A drone's cargo box hangs from a level beam between two landing legs. This part fixes one end of the beam to a leg. Datum: the leg's axis is z, x runs fore and aft, y points to the aircraft's middle.

- Leg: carbon tube, 25 mm, leaning 21° from upright in the y-z plane. It must not be drilled.
- A second clamp half closes round it at y = 0, with M3 screws at x = ±26, z = ±5.3.
- Beam: a channel open downward, 46.18 mm wide inside, sides 0.91 mm thick. An M4 screw enters through each side along x, at y = 17, z = 0. The web's underside is 11.3 mm above the screws' axis, and the web ends 1.3 mm inboard of that axis, so the part can stand up past its end.
- Load: 88 N downward in a hard landing (3 g).
- Outdoors; 200 a year.

The beam is level and the leg leans, yet no sloping face is needed. Both beam screws lie on one fore-and-aft line, so the part simply sits tilted by 21° between the beam's sides.

In plan it is half a clamp with a fork. The fork is 46.08 mm wide, 0.05 mm a side less than the channel. Its two arms are 6 mm thick, which gives each M4 screw 6 mm of thread. Behind the tube 2.5 mm of metal remains. The clamp face stops 0.2 mm short of the joint plane, so the screws grip the tube by friction and leave it whole.

Two 7 mm holes take out weight. The outline is the same over the full 20 mm of height, so it is milled from a 6061 block in one direction; the screw holes are drilled and tapped in a jig. Bare aluminium would corrode against the carbon tube in the wet, so the part is anodised, 10 µm thick and sealed, once it is tapped. Half of that coat grows outward: the fork keeps 0.045 mm a side in the channel, and the threads tighten by 0.02 mm, which the allowance of an ordinary 6g screw takes up. The second clamp half touches the same tube, so the same 10 µm is asked of its designer.

The part in build123d (millimetres):

```python
"""Beam saddle."""

from functools import cache
from build123d import *

SPLIT = 0.2
SCALLOP_R = 3.3
LEG_D = 25
BEAM_T = 0.91
BEAM_W = 48
CLAMP_H = 20
CLAMP_W = 62
CLAMP_WALL = 2.5
CLAMP_EAR = 5
CLAMP_BOLT, SADDLE_L, SADDLE_ARM, SADDLE_BOLT = (26, 5.3), 22, 6, 17
SADDLE_HOLE, SADDLE_HOLE_D = (17, 9), 7  # lightens it
UP = (0, 0, 1)
UNDER = (Align.CENTER, Align.CENTER, Align.MAX)
SUB = Mode.SUBTRACT
BOTH = (-1, 1)
FAR = 400  # longer than any cut


def four(x, y):
    return [(i * x, j * y) for i in BOTH for j in BOTH]


def facing(point, way=UP):
    """A place whose +z is that way: a screw there has its head on that side."""
    return Plane(point, z_dir=way).location


def bosses(places, d, length, mode=Mode.ADD):
    """Round bosses that run from each place along its -z."""
    with Locations(*places):
        Cylinder(d / 2, length, align=UNDER, mode=mode)


def bores(places, d, depth):
    bosses(places, d, depth, SUB)


def through(points, d):
    with Locations(*points):
        Cylinder(d / 2, 3 * FAR, mode=SUB)


CLAMP_BOLTS = [facing((x, -CLAMP_EAR, z), (0, -1, 0)) for x, z in four(*CLAMP_BOLT)]
SADDLE_HOLES = [(side * SADDLE_HOLE[0], SADDLE_HOLE[1]) for side in BOTH]


def clamp_outline(saddle):
    """A clamp half across the leg, on the +y side of it."""
    inner, body = LEG_D / 2 + CLAMP_WALL, BEAM_W - 2 * BEAM_T - 0.1
    with BuildSketch() as outline:
        Rectangle(CLAMP_W, 2 * CLAMP_EAR)
        if saddle:
            Rectangle(body, 2 * SADDLE_L)
            fillet([v for v in outline.vertices() if abs(v.Y - CLAMP_EAR) < 0.01 and abs(v.X) < CLAMP_W / 2 - 1], SCALLOP_R)
            with Locations((0, inner)):
                RectangleRounded(body - 2 * SADDLE_ARM, 30, SCALLOP_R, align=(Align.CENTER, Align.MIN), mode=SUB)
        else:
            Circle(inner)
            fillet([v for v in outline.vertices() if abs(v.Y - CLAMP_EAR) < 0.01 and abs(v.X) < inner], SCALLOP_R)
        Circle(LEG_D / 2, mode=SUB)
        with Locations((0, SPLIT)):
            Rectangle(FAR, FAR, align=(Align.CENTER, Align.MAX), mode=SUB)
    return outline.sketch


@cache
def make_beam_saddle():
    """Anodised 0.01 mm thick after tapping: bare, it would corrode against the carbon leg."""
    with BuildPart() as saddle:
        extrude(clamp_outline(True), amount=CLAMP_H / 2, both=True)
        through(SADDLE_HOLES, SADDLE_HOLE_D)
        bores(CLAMP_BOLTS, 3, FAR)
        bores([facing((side * BEAM_W / 2, SADDLE_BOLT, 0), (side, 0, 0)) for side in BOTH], 4, SADDLE_ARM + 6)
    return saddle.part


result = make_beam_saddle()
```
